One of the two plates that carry a 3.2 t lever hoist stands between its chain sheave and its brake, outdoors, and passes 63 kN, half of the 126 kN breaking load, from the sheave's bush up to the hook pin. Measured in x and y from the sheave's axis, it takes a 48 mm bush at the origin, the 17.8 mm hook pin at (-33, 69), 10.4 mm stay bolts at (±75, 43) and (0, -65), 13.8 mm roller journals at (-60, 23.5) and (60, -23.5), and the 14 mm tails of two pawl posts, 53 mm out at 15° and 180°. Two pawl springs of 1.2 mm wire hook in at (64.2, 4.8) and (-63.2, 12), a chain stripper's tab, 7 mm wide and 7.5 mm high, enters at (0, -49.8), the body may be 200 mm wide, and 6,000 plates are needed a year.

The metal above the hook pin decides this plate. With 6 mm of thickness and 18.6 mm between hole and edge, two planes shear at 63,000/(2 × 18.6 × 6) = 282 MPa. Mild steel S235 gives way at about 0.6 × 360 = 216 MPa, so I use C45.

The plate is blanked, and the seats are then finished to size, because the sheave, rollers and pawls all take their positions from them. The outline wraps round the holes and is 178 mm wide. The bush is pressed into its 48 mm bore. The rollers get 14 mm holes, 0.2 mm over their journals, and turn directly in the plate.

The stripper's slot is 7.4 × 7.9 mm, so the tab drops in when the frame is closed. Between this slot and the lowest bolt hole 6 mm of metal remains, a full thickness, so the punches do not tear it. Two 1.5 mm holes anchor the pawl springs.

The model, in OpenSCAD:

```openscad
// Brake plate.

$fn = 96;

JOURNAL_D = 42;
PLATE_T = 6;
PLATE = [[89, 55.5, 12], [-37.5, 101.5, 28], [-89, 46, 14], [-89, -23, 42], [0, -84.5, 28], [89, -23, 42]];  // x, y, radius
STAYS = [[-75, 43], [75, 43], [0, -65]];
STAY_HOLE = 10.5;
TOP_PIN = [-33, 69];
TOP_PIN_D = 18;
ROLLER_PIN = 14;
ROLLERS = [[-60, 23.5], [60, -23.5]];  // the first stands above where the loaded fall leaves the sheave
STRIPPER_T = 7;
STRIPPER_TOP = -46;
STRIPPER_TAB = 7.5;
BUSH_WALL = 3;
POST_R = 53;
POST_ANGLES = [15, 180];
POST_TAIL = 14;
ANCHOR = [10.2, -12];
ANCHOR_D = 1.5;

SHEAVE_SEAT = JOURNAL_D + 2 * BUSH_WALL;

// Points of the arc that rounds corner b, between its neighbours a and c.
function corner_arc(a, b, c, r) =
    let (
        u = (a - b) / norm(a - b),
        v = (c - b) / norm(c - b),
        half = acos(u * v) / 2,
        centre = b + (u + v) / norm(u + v) * r / sin(half),
        start = atan2(u.x, -u.y),
        sweep = 180 - 2 * half,
        n = ceil($fn * sweep / 360)
    )
    [for (i = [0:n]) centre + r * [cos(start + sweep * i / n), sin(start + sweep * i / n)]];

// A convex face from counterclockwise corners [x, y, radius].
module outline(corners) {
    n = len(corners);
    xy = [for (c = corners) [c.x, c.y]];
    polygon([
        for (i = [0:n - 1])
            each corner_arc(xy[(i + n - 1) % n], xy[i], xy[(i + 1) % n], corners[i].z)
    ]);
}

module holes_at(places, d) {
    for (at = places)
        translate(at) circle(d = d);
}

module gear_holes() {
    holes_at(STAYS, STAY_HOLE);
    holes_at(ROLLERS, ROLLER_PIN);
    holes_at([TOP_PIN], TOP_PIN_D);
}

module post_holes() {
    for (a = POST_ANGLES)
        rotate(a) translate([POST_R, 0]) {
            circle(d = POST_TAIL);
            translate(ANCHOR) circle(d = ANCHOR_D);
        }
}

module stripper_slot() {
    r = 0.5;
    translate([0, STRIPPER_TOP - STRIPPER_TAB / 2])
        offset(r = r)
            square([STRIPPER_T + 0.4 - 2 * r, STRIPPER_TAB + 0.4 - 2 * r], center = true);
}

linear_extrude(height = PLATE_T)
    difference() {
        outline(PLATE);
        circle(d = SHEAVE_SEAT);
        stripper_slot();
        gear_holes();
        post_holes();
    }
```
